We need the rotor that draws water up through a pool cleaner's filters and blows it out at the top.

- At least 15 m³/h at 2,800 rpm, turning clockwise seen from above.
- The motor gives 0.2 N m continuously.
- Shaft: upright, 8 mm with two flats 6 mm apart over its top 15.5 mm, and an M4 thread in its end.
- Duct: 64 mm bore, from 18 mm below the shaft's end to 8 mm above it, narrowing to 61.6 mm over its top 5 mm. It is lowered over the rotor once that is on its shaft.
- Fine grit passes the filters. Water is 6 to 34 °C.
- 30,000 a year.

Much flow at little pressure calls for an axial rotor. With 62 mm diameter it leaves 1 mm to the duct all round, enough for fine grit and for the slight swelling of wet nylon. Glass-filled PA6 keeps the thin blades stiff.

Four blades have a pitch of about 46 mm. At 46.7 turns a second that is 2.15 m/s, and over the ring between tip and 15 mm hub 22 m³/h without slip. Almost a third of that may be lost before it falls below the 15 asked for; the real flow has to be tested. So has the torque: on a clogged filter it is estimated at 0.2 N m, which is all the motor gives continuously.

Each blade spans about 65 to 70 degrees of the circle, so neighbours don't overlap from above. The mould can then open straight along the axis, parted along the blades, without slides. The hub is 18 mm high. Its bore has the shaft's two flats, and a 3 mm end takes the M4 screw that holds it down.

The part in build123d (millimetres):

```python
"""Impeller. Z is its axis and points up; the shaft's end lies at z = 216, the hub's foot at z = 201."""

import functools
import math
from build123d import *

DRAFT, FINE, SHUT = 1.0, 0.6, 4  # degrees: usual, on deep or fitting walls, and at edges along which the mould's halves shut on each other
CLEAR = 4.4
SHAFT_D = 8
FLAT = 3
IMPELLER_Z, IMPELLER_D, IMPELLER_BLADES = 201, 62, 4


def tan(degrees):
    return math.tan(math.radians(degrees))


def spot(axis, a, b, h, lean=0):
    return Vector(*{"x": (h, a, b), "y": (a, h + lean * b, b), "z": (a, b, h)}[axis])


def rect(a0, a1, b0, b1, r=0):
    return [(a0, b0, r), (a1, b0, r), (a1, b1, r), (a0, b1, r)]


def centred(a, b, r=0):
    return rect(-a, a, -b, b, r)


def strokes(corners, inset):
    """The lines (start, end) and arcs (start, middle, end, centre) of an outline that is moved inward by inset."""
    points, bends = [complex(*c[:2]) for c in corners], []
    hand = math.copysign(1, sum((p.conjugate() * q).imag for p, q in zip(points, points[1:] + points[:1])))
    for k, corner in enumerate(corners):
        u, v = points[k] - points[k - 1], points[(k + 1) % len(points)] - points[k]
        u, v = u / abs(u), v / abs(v)
        turn, way = math.atan2((v / u).imag, (v / u).real), 1j * (u + v) / abs(u + v)
        p = points[k] + hand * way * inset / math.cos(turn / 2)
        if len(corner) < 3 or not corner[2]:
            bends.append((p,))
            continue
        side = math.copysign(1, turn)
        r = max(corner[2] - hand * side * inset, 0.2)
        centre, back = p + side * way * r / math.cos(turn / 2), r * math.tan(abs(turn) / 2)
        bends.append((p - u * back, centre - side * way * r, p + v * back, centre))
    return [s for a, b in zip(bends, bends[1:] + bends[:1]) for s in ([a, (a[2], b[0])] if len(a) > 1 else [(a[0], b[0])])]


def lofted(axis, levels, lean=0):
    """A solid through levels (place on the axis, corners, inset), straight from each to the next."""
    rings = [[[spot(axis, p.real, p.imag, h, lean) for p in s] for s in strokes(corners, inset)] for h, corners, inset in levels]
    edge = lambda s: Edge.make_three_point_arc(*s[:3]) if len(s) > 2 else Edge.make_line(*s)
    faces, along = [Face(Wire([edge(s) for s in ring])) for ring in (rings[0], rings[-1])], spot(axis, 0, 0, 1)
    for s, t in (pair for lower, upper in zip(rings, rings[1:]) for pair in zip(lower, upper)):
        if len(s) == 2 and abs((s[1] - s[0]).cross(t[0] - s[0]).normalized().dot(t[1] - s[0])) < 1e-7:
            faces.append(Face(Wire.make_polygon([s[0], s[1], t[1], t[0]])))
        elif len(s) > 2 and not lean and (t[3] - s[3]).cross(along).length + (s[0] - s[3]).cross(t[0] - t[3]).length + (s[2] - s[3]).cross(t[2] - t[3]).length < 1e-7:
            faces.append(Face.revolve(Edge.make_line(s[0], t[0]), 2 * (s[0] - s[3]).get_angle(s[1] - s[3]), Axis(s[3], (s[0] - s[3]).cross(s[1] - s[3]))))
        else:
            faces.append(Face.make_surface_from_curves(edge(s), edge(t)))
    return Solid(Shell(faces)).fix()


def pad(axis, corners, h0, h1, draft=DRAFT, inset=0, lean=0):
    """An extrusion that narrows from h0 to h1 by its draft; a negative draft widens it."""
    return lofted(axis, [(h0, corners, inset), (h1, corners, inset + abs(h1 - h0) * tan(draft))], lean)


def peg(axis, at, d, h0, h1, draft=DRAFT):
    plane = Plane(spot(axis, *at, h0), z_dir=spot(axis, 0, 0, h1 - h0))
    return Solid.make_cone(d / 2, d / 2 - abs(h1 - h0) * tan(draft), abs(h1 - h0), plane) if draft else Solid.make_cylinder(d / 2, abs(h1 - h0), plane)


def bore(axis, at, d, h0, h1):
    return peg(axis, at, d, h0, h1, 0)


def ring_of(count, *solids, start=0):
    return [s.rotate(Axis.Z, start + 360 * k / count) for k in range(count) for s in solids]


def one(shape):
    """What a boolean leaves, as one shape."""
    return Compound(list(shape)) if isinstance(shape, list) else shape


def common(a, b):
    return Compound(one(a.intersect(b)).solids())


def joined(a, *others):
    return one(a.fuse(*others))


def grow(*solids):
    add([s for shape in solids for s in shape.solids()])


def cut(*solids):
    add([s for shape in solids for s in shape.solids()], mode=Mode.SUBTRACT)


def shaft_flat(grown, h0, h1, draft=0.0):
    """A motor shaft's end, with its two flats."""
    return common(peg("z", (0, 0), SHAFT_D + 2 * grown, h0, h1, draft), pad("z", centred(FLAT + grown, 9), h0, h1, draft))


def blade_section(r, under=None):
    """An impeller blade's section at the radius r, or all that lies under its middle."""
    half, rise = 0.62 * r + 0.5, 4.7  # a pitch of 46; estimated, still to be tested: 17 m3/h at 2800 rpm and 0.14 N m, 0.2 N m on a clogged filter; it turns clockwise from above
    mid = IMPELLER_Z + 8
    if under:
        return r, [(-half - (mid - rise - under) * tan(SHUT), under), (half + (mid + rise - under) * tan(SHUT), under), (half, mid + rise), (-half, mid - rise)], 0
    return r, [(-half, mid - rise - 1), (half, mid + rise - 1), (half, mid + rise + 1.4), (-half, mid - rise + 1.4)], 0


def under_blades():
    return ring_of(IMPELLER_BLADES, lofted("x", [blade_section(5, 190), blade_section(IMPELLER_D, 190)]))


@functools.cache
def make_impeller():
    top = IMPELLER_Z + 18
    with BuildPart() as impeller:
        add(common(joined(*ring_of(IMPELLER_BLADES, lofted("x", [blade_section(5), blade_section(IMPELLER_D / 2 + 1)]))), bore("z", (0, 0), IMPELLER_D, 190, 230)))
        grow(peg("z", (0, 0), 15, IMPELLER_Z, top), *[common(peg("z", (0, 0), 15.1, IMPELLER_Z, top, -DRAFT), room) for room in under_blades()])
        cut(shaft_flat(0.03, top - 3, IMPELLER_Z - 1, -FINE), bore("z", (0, 0), CLEAR, top - 4, top + 1))
    return impeller.part


result = make_impeller()
```
